This is the backbone of a swinging telescopic arm. Zero is the swing axis; the arm reaches toward minus x. Sizes in mm.

- Above: a hollow spindle with a 33.8 spigot and six M6 threads on a 70 circle.
- Below: a profile rail from x = -145 to 305 at y = 24, with M3 screws at multiples of a 25 pitch. Its front carriage, at x = -125, pulls down with 150 N.
- Belt fittings need two M4 screws each at (-52, -27) and (-94.5, 55). A drive belt's clamp reaches out to y = 76.
- Two cables, 6 and 3.5 thick, leave the spindle toward plus x and turn off to minus y at x = 195 and 158. They must not hang into the moving stage, 13 below; a 3 mm tray under the plate carries them, on four M3 screws at x = 55 and 245, y = -42 and -16.
- That stage's belt screws pass at y = -38 and need a tool from above near x = 268.
- Covers are screwed to both sides with M4.
- The drive belt's motor hangs from two M4 screws at (279, 68) and (301, 68). The carriages' end stops need one M4 each at (-148.5, 36.2) and (308.5, 36.2), and a hatch on top needs two at (75, ±28).
- M3 screws hold two switches at (-56, 46) and (246, 46), a cable splitter at (258, -60) and six cable clips at (110, -67), (5, 61), (84, 61), (163, 61), (242, 61) and (295.5, -20).
- 60 a year.

A flat plate can carry everything on this list, from both faces and from its edges. It is 10 mm aluminium 6061-T6, 464 × 158 mm, laser-cut, drilled, countersunk and tapped in a jig, then anodised.

The thickness comes from three needs. An M4 thread in the edge keeps 3 mm on each side. The 6 mm cable can lie inside the plate's own depth. And the head must not droop: 150 N at 90 mm from the spindle's screw circle sinks the front carriage by about 0.04 mm, which is 0.3 mm a metre out.

- A 34 mm hole centres the spindle; its screws are countersunk from below.
- A 16 mm slot leads from that hole into a bay of 113 × 70 mm, where the cables turn off.
- A separate window, x = 252 to 284, lets a key reach the belt's screws.
- The half width of 79 mm covers the belt clamp.
- Six M4 threads in each long edge hold the covers.

CAD program (CadQuery, mm):

```python
"""Beam."""

import math
import cadquery as cq

HTD3 = (3, 9, 0.8, 0.38, 1.1, 1)


def pitch_r(profile, teeth):
    return profile[0] * teeth / (2 * math.pi)


def centres(profile, first, second, length):
    """Distance of two pulleys with so many teeth under a belt of that length."""
    b = length - profile[0] * (first + second) / 2
    return (b + math.sqrt(b * b - 8 * (pitch_r(profile, first) - pitch_r(profile, second)) ** 2)) / 4


P_CLIP_EYE = 4.5
PILOT_D = 34
NECK_BOLTS = 70
STROKE = 290  # of each of the two stages
BEAM_X, BEAM_HALF, BEAM_LOW, BEAM_T = (-152, 312), 79, 117, 10
BEAM_TOP = BEAM_LOW + BEAM_T
PAN_SCREW_X = (90, 135)
HATCH_SCREWS = [(75, -28), (75, 28)]
HOOD_SCREW_X = (-125, 70)
TAIL_SCREW_X = (170, 270)
GUIDE_L = 450
GUIDE_PITCH = 25
SLIDER_L = 35
GUIDE_USED = (0, 1, 3, 5, 7, 9, 11, 13, 15, 17)
SLIDER_SPAN = 120
OUTER_Y = 24
OUTER_SLIDER_X = -125
PAD_D = 12
PAD_OFF = 12.2
ARM_TEETH, ARM_BELT, DOUBLER_Y, DRIVE_Y, REACH_MOTOR_X = 20, 945, -27, 66, 348
ARM_C = centres(HTD3, ARM_TEETH, ARM_TEETH, ARM_BELT)
IDLER_L, LUG, LUG_SCREWS = 14, (24, 8), 12
ANCHOR_X = -52
DOG_X = -65
HANGER_SCREWS = (279, 301)
SWITCH_Y, SWITCH_EYE, SWITCH_SCREW = 46, 6, 15
LOOP_Y = -58
CLIP_TAB = (9, 2)
SPLITTER_AT = (258, -60)
BAY = (125, 238, -62, 8)
IDLER_WINDOW = (252, 284, -43, 8)
CABLE_TRAY_BOLTS = ((55, 245), (-42, -16))
SWITCH_LANE = 55
SWITCH_CLIP_X = (5, 84, 163, 242)
SWITCH_CROSSING = 303
PITCH = {3: 0.5, 4: 0.7, 5: 0.8, 6: 1, 8: 1.25, 12: 1.75}
CLEAR = {3: 3.4, 4: 4.5, 5: 5.5, 6: 6.6, 8: 9, 12: 13.5}
BOTH = (1, -1)


def plate(x0, x1, y0, y1, radius=0):
    """A block as thick as the beam, with rounded corners."""
    body = cq.Workplane("XY").box(x1 - x0, y1 - y0, BEAM_T, centered=False).translate((x0, y0, BEAM_LOW))
    return body.edges("|Z").fillet(radius) if radius else body


GUIDE_X = OUTER_SLIDER_X + (SLIDER_SPAN + STROKE) / 2
GUIDE_SCREWS = [(GUIDE_X + GUIDE_PITCH * (k + 0.5) - GUIDE_L / 2, OUTER_Y) for k in GUIDE_USED]
PAD_REACH = (SLIDER_L + PAD_D) / 2
OUTER_PADS = [(OUTER_SLIDER_X + x, OUTER_Y + PAD_OFF) for x in (-PAD_REACH, SLIDER_SPAN + STROKE + PAD_REACH)]
DRIVE_LUG_SCREWS = [(REACH_MOTOR_X - ARM_C + s * LUG_SCREWS / 2, DRIVE_Y - IDLER_L / 2 - LUG[1] / 2) for s in BOTH]
ANCHOR_SCREWS = [(ANCHOR_X + s * 5, DOUBLER_Y) for s in BOTH]
HANGER_BOLTS = [(x, DRIVE_Y + 2) for x in HANGER_SCREWS]
SWITCH_SCREWS = [(x + SWITCH_SCREW, SWITCH_Y) for x in (DOG_X - SWITCH_EYE, DOG_X + STROKE + SWITCH_EYE)]  # the dog reaches each 4 before its stop
CLIP_HOLE = (110, LOOP_Y - CLIP_TAB[0])
CABLE_TRAY_SCREWS = [(x, y) for x in CABLE_TRAY_BOLTS[0] for y in CABLE_TRAY_BOLTS[1]]
BEAM_CLIPS = [(x, SWITCH_LANE + 3 / 2 + P_CLIP_EYE) for x in SWITCH_CLIP_X] + [(SWITCH_CROSSING - 3 - P_CLIP_EYE, -20)]

top = cq.Workplane("XY", origin=(0, 0, BEAM_TOP))
underside = cq.Workplane(cq.Plane(origin=(0, 0, BEAM_LOW), xDir=(1, 0, 0), normal=(0, 0, -1)))

beam = (
    plate(*BEAM_X, -BEAM_HALF, BEAM_HALF, 4)
    .cut(cq.Workplane("XY", origin=(0, 0, BEAM_LOW)).circle(PILOT_D / 2).extrude(BEAM_T))
    .cut(plate(0, BAY[0] + 20, -BAY[3], BAY[3]))  # the cables' way out of the spindle
    .cut(plate(*BAY, 10))
    .cut(plate(*IDLER_WINDOW, 10))  # the screws of the doubling belt's idler are reached through this
)

# Clearance holes with the countersink of ISO 10642
beam = beam.copyWorkplane(underside).polarArray(NECK_BOLTS / 2, 30, 360, 6).cskHole(CLEAR[6], 2.24 * 6, 90)
beam = beam.copyWorkplane(top).pushPoints(ANCHOR_SCREWS + DRIVE_LUG_SCREWS).cskHole(CLEAR[4], 2.24 * 4, 90)

beam = (
    beam.copyWorkplane(top)
    .pushPoints(GUIDE_SCREWS + SWITCH_SCREWS + [CLIP_HOLE, SPLITTER_AT] + CABLE_TRAY_SCREWS + BEAM_CLIPS)
    .hole(3)
)
beam = beam.copyWorkplane(top).pushPoints(OUTER_PADS + HANGER_BOLTS + HATCH_SCREWS).hole(4)

# Blind tapped holes, drilled three pitches deeper
for s in BOTH:
    side = cq.Workplane(cq.Plane(origin=(0, s * BEAM_HALF, BEAM_LOW + BEAM_T / 2), xDir=(1, 0, 0), normal=(0, s, 0)))
    beam = (
        beam.copyWorkplane(side)
        .pushPoints([(x, 0) for x in PAN_SCREW_X + HOOD_SCREW_X + TAIL_SCREW_X])
        .cboreHole(round(4 - PITCH[4], 1), 4, 12, 12 + 3 * PITCH[4])
    )

result = beam
```
